- Softens the knock when a 7.9 kg robotic mower runs into a wall at 16 m/min (0.28 J). One at each end; 16,000 a year.
- Sits on the end of a plastic shell, 3.2 mm thick and curved both ways. Datum: ground under the mower's middle; x across, z up. The nose lies about 200 mm from the middle.
- The shell's lower edge is at z 55 in the centre and rises to z 87 at x ±128.
- The shell has 5 mm holes, drilled along the mower, at x ±20, z 62; x ±100, z 89; x ±149, z 93.
- Must leave the wheel openings free: radius 84 round a point 83 mm from the middle, z 76.
- Fitted by hand without glue; rain and sun.

The shell's bare edge must never be what hits the wall. The band therefore stands 4 mm proud of the skin and also wraps below the edge, where it is 7.2 mm thick. It overlaps the skin by 13 mm and is 26 mm high at the nose.

EPDM rubber stands up to sun and rain. It also lets the bumper carry its own fixings: six studs, 5 mm thick, with tapered barbs 7.4 mm across that are pulled through the shell's holes and spring open behind them. A barb alone gives nothing to pull: its tip is 3.8 mm thick and jams 1.7 mm into a hole that is at least 3.2 mm deep, so it never comes out inside. Each barb therefore has a tail on its tip, 3.5 mm thick and 25 mm long. The tails are cut off behind the barbs once the bumper is on, as the outer two would reach into the wheel openings.

All studs point along the mower. A pressed-and-cured mould that opens in that direction needs no slides, and the barbs strip out because the rubber gives. The ends are cut to the wheel openings, and the outside is trimmed to 335 mm across.

CAD program (FreeCAD, mm):

```python
"""Bumper."""

import math
import FreeCAD as App
import Part
from FreeCAD import Vector

axle_z = 80
sides = (1, -1)
shell_wall = 3.2
arch_x, arch_y, arch_z, arch_r = 142, 82, 75, 108
arch_half, arch_rise, arch_notch_r = 23, 30, 6
arch_blend, hump_blend = 8, 9
barrel_widest_z = 70
barrel_rows = [  # x, reach along y, y of the crest, crest, valley between the barrels
    (0, 195, 70, 171, 136), (28, 192, 72, 169, 136), (54, 181, 76, 164, 135), (80, 169, 80, 161, 133),
    (104, 166, 82, 161, 132), (122, 171, 82, 165, 134), (136, 179, 82, 171, 138)]
hump_rows = [  # tilt of the section, y and z of its crown, half width, depth, fullness
    (8, 202, 29, 50, 40, 2.8), (14, 201, 50, 50, 40, 2.8), (20, 199, 73, 51, 40, 2.8), (32, 185, 116, 59, 44, 2.6), (44, 153, 148, 68, 52, 2.5),
    (56, 114, 170, 73, 62, 2.4), (68, 73, 180, 70, 72, 2.4), (79, 36, 184, 59, 80, 2.3), (90, 0, 185, 53, 84, 2.3)]
skin_foot = [(0, 35), (30, 35), (105, 66)]  # x, z
opening_y, opening_z, opening_r = 83, 76, 84
band_top = [(0, 68), (25, 69), (55, 77), (85, 89), (110, 99), (128, 100), (170, 99)]  # x, z
band_foot = [(0, 42), (25, 43), (55, 51), (85, 63), (110, 74), (128, 78), (170, 78)]
band_proud, band_lap, overall_width = 4, 13, 335
stud_places = [(20, 62), (100, 89), (149, 93)]  # x, z
stud_d, barb_d, barb_length = 5, 7.4, 5
tail_d, tail_length = 3.5, 25  # cut off behind the barbs once the bumper is on


def sin(angle):
    return math.sin(math.radians(angle))


def cos(angle):
    return math.cos(math.radians(angle))


def tan(angle):
    return math.tan(math.radians(angle))


def section(points, parameters):
    """A smooth curve through the points, closed by a straight line."""
    curve = Part.BSplineCurve()
    curve.interpolate(Points=points, Parameters=[float(p) for p in parameters])
    return Part.Wire([curve.toShape(), Part.makeLine(points[-1], points[0])])


def barrel_section(x, reach, crest_y, crest, valley, inset):
    """Both barrels and the valley between them, cut across at x."""
    long, high = reach - crest_y - inset, crest - barrel_widest_z - inset
    half = [(reach - inset + 2, 30), (reach - inset + 1, 52)]
    half += [(crest_y + long * cos(t), barrel_widest_z + high * sin(t)) for t in (5, 22, 39, 56, 73, 90)]
    half += [(crest_y * along, valley + (crest - valley) * rise - inset * slope) for along, rise, slope in ((0.75, 0.93, 1.03), (0.5, 0.7, 1.14), (0.28, 0.37, 1.25), (0.12, 0.1, 1.13))]
    points = [Vector(x, -y, z) for y, z in half] + [Vector(x, 0, valley - inset)] + [Vector(x, y, z) for y, z in half[::-1]]
    steps = [22, 26, 27, 27, 27, 27, 27, 21, 22, 21, 15, 10]
    steps += steps[::-1]
    return section(points, [sum(steps[:k]) for k in range(len(points))])


def hump_section(tilt, y, z, half, depth, fullness, inset):
    """The hump's crown, cut square to its back."""
    up = Vector(0, cos(tilt), sin(tilt))
    foot, points = Vector(0, y, z) - up * depth, []
    for t in range(-84, 85, 14):
        r = (abs(sin(t)) ** fullness + cos(t) ** fullness) ** (-1 / fullness)
        points.append(foot + Vector((half - inset) * r * sin(t), 0, 0) + up * ((depth - inset) * r * cos(t)))
    return section(points, range(len(points)))


def arches(inset):
    """The two arches of the right side, with the notch between them."""
    r, dip, start = arch_r - arch_rise, arch_rise + arch_notch_r, 195
    meet = math.degrees(math.acos(arch_y / (r + dip)))
    out = Vector(0, cos(start), sin(start))

    def arc(y, z, radius, first, size):
        ends = [Vector(arch_x, y + radius * cos(a), z + radius * sin(a)) for a in (first, first + size / 2, first + size)]
        return Part.Arc(*ends).toShape()

    path = Part.Wire([
        arc(-arch_y, arch_z, r, start, meet - start),
        arc(0, arch_z + (r + dip) * sin(meet), dip, 180 + meet, 180 - 2 * meet),
        arc(arch_y, arch_z, r, 180 - meet, meet - start)])

    def at(across, outward):
        return Vector(arch_x + across, -arch_y, arch_z) + out * (r + outward)

    half = arch_half - inset
    ellipse = Part.Ellipse(at(0, arch_rise - inset), at(-half, 0), at(0, 0))
    crown = Part.ArcOfEllipse(ellipse, -math.pi / 2, math.pi / 2).toShape()
    legs = Part.makePolygon([at(-half, 0), at(-half, -r / 2), at(half, -r / 2), at(half, 0)])
    return path.makePipeShell([Part.Wire([crown] + legs.Edges)], True, False)


def below(edge, drop=0, smooth=True):
    """All that lies under an edge (x, z) that runs across the mower."""
    points = [Vector(-x, -300, z - drop) for x, z in edge[:0:-1]] + [Vector(x, -300, z - drop) for x, z in edge]
    if smooth:
        curve = Part.BSplineCurve()
        curve.interpolate(Points=points, InitialTangent=Vector(1, 0, 0), FinalTangent=Vector(1, 0, 0))
        top = curve.toShape()
    else:
        top = Part.makePolygon(points)
    rest = Part.makePolygon([
        points[-1], Vector(250, -300, points[-1].z), Vector(250, -300, -50),
        Vector(-250, -300, -50), Vector(-250, -300, points[0].z), points[0]])
    return Part.Face(Part.Wire(top.Edges + rest.Edges)).extrude(Vector(0, 600, 0))


def middle(edge):
    return edge.valueAt(edge.getParameterByLength(edge.Length / 2))


def skin(inset):
    """The body as one solid, inset under the shell's outer face, with its creases blended."""
    barrels = [(-x, *row) for x, *row in barrel_rows[:0:-1]] + barrel_rows
    hump = hump_rows + [(180 - tilt, -y, *row) for tilt, y, *row in hump_rows[-2::-1]]  # the rear nose is like the front
    pair = arches(inset)
    body = Part.makeLoft([barrel_section(*row, inset) for row in barrels], True, False, False, 8)
    back = Part.makeLoft([hump_section(*row, inset) for row in hump], True, False, False, 8)
    body = body.multiFuse([back, pair, pair.rotated(Vector(0, 0, 0), Vector(0, 0, 1), 180)]).removeSplitter()
    body = body.cut(below(skin_foot, smooth=False)).removeSplitter()
    for x0, x1, radius in ((110, 130, arch_blend), (30, 75, hump_blend)):
        creases = [e for e in body.Edges if isinstance(e.Curve, Part.BSplineCurve) and x0 < abs(middle(e).x) < x1 and middle(e).z > axle_z]
        body = body.makeFillet(radius + inset, creases)
    return body


skins = {inset: skin(inset) for inset in (-band_proud, 0, shell_wall)}


def wheel_openings():
    """The openings of the front wheels."""
    return [Part.makeCylinder(opening_r, 100, Vector(sx * (arch_x - 14), -opening_y, opening_z), Vector(sx, 0, 0)) for sx in sides]


def skin_y(inset, x, z):
    """Where the skin's front lies at x, z."""
    line = Part.makeLine(Vector(x, -300, z), Vector(x, 0, z))
    return min(v.Y for v in skins[inset].common(line).Vertexes)


def band():
    """The slice of the front end that a bumper covers."""
    strip = below(band_top).cut(below(band_foot))
    for opening in wheel_openings():
        strip = strip.cut(opening)
    return strip.common(Part.makeBox(overall_width, 120, 400, Vector(-overall_width / 2, -260, -200)))


def bumper_studs():
    """Barbed studs that are pulled through the shell by their tails."""
    studs, inward = [], Vector(0, 1, 0)
    for x, z in stud_places:
        root = (skin_y(0, x, z) + skin_y(-band_proud, x, z)) / 2
        neck = max(skin_y(shell_wall, x + way * stud_d / 2, z) for way in sides) + 0.3
        for sx in sides:
            studs += [
                Part.makeCylinder(stud_d / 2, neck - root, Vector(sx * x, root, z), inward),
                Part.makeCone(barb_d / 2, barb_d / 2 - barb_length * tan(20), barb_length, Vector(sx * x, neck, z), inward),
                Part.makeCylinder(tail_d / 2, tail_length, Vector(sx * x, neck + barb_length, z), inward)]
    return studs


outer, seat, inner = skins[-band_proud], skins[0].cut(below(band_top, band_lap)), skins[shell_wall]
bumper = outer.common(band())
bumper = bumper.cut(seat)
bumper = bumper.cut(inner)
bumper = bumper.multiFuse(bumper_studs()).removeSplitter()

result = bumper
Part.show(result)
```
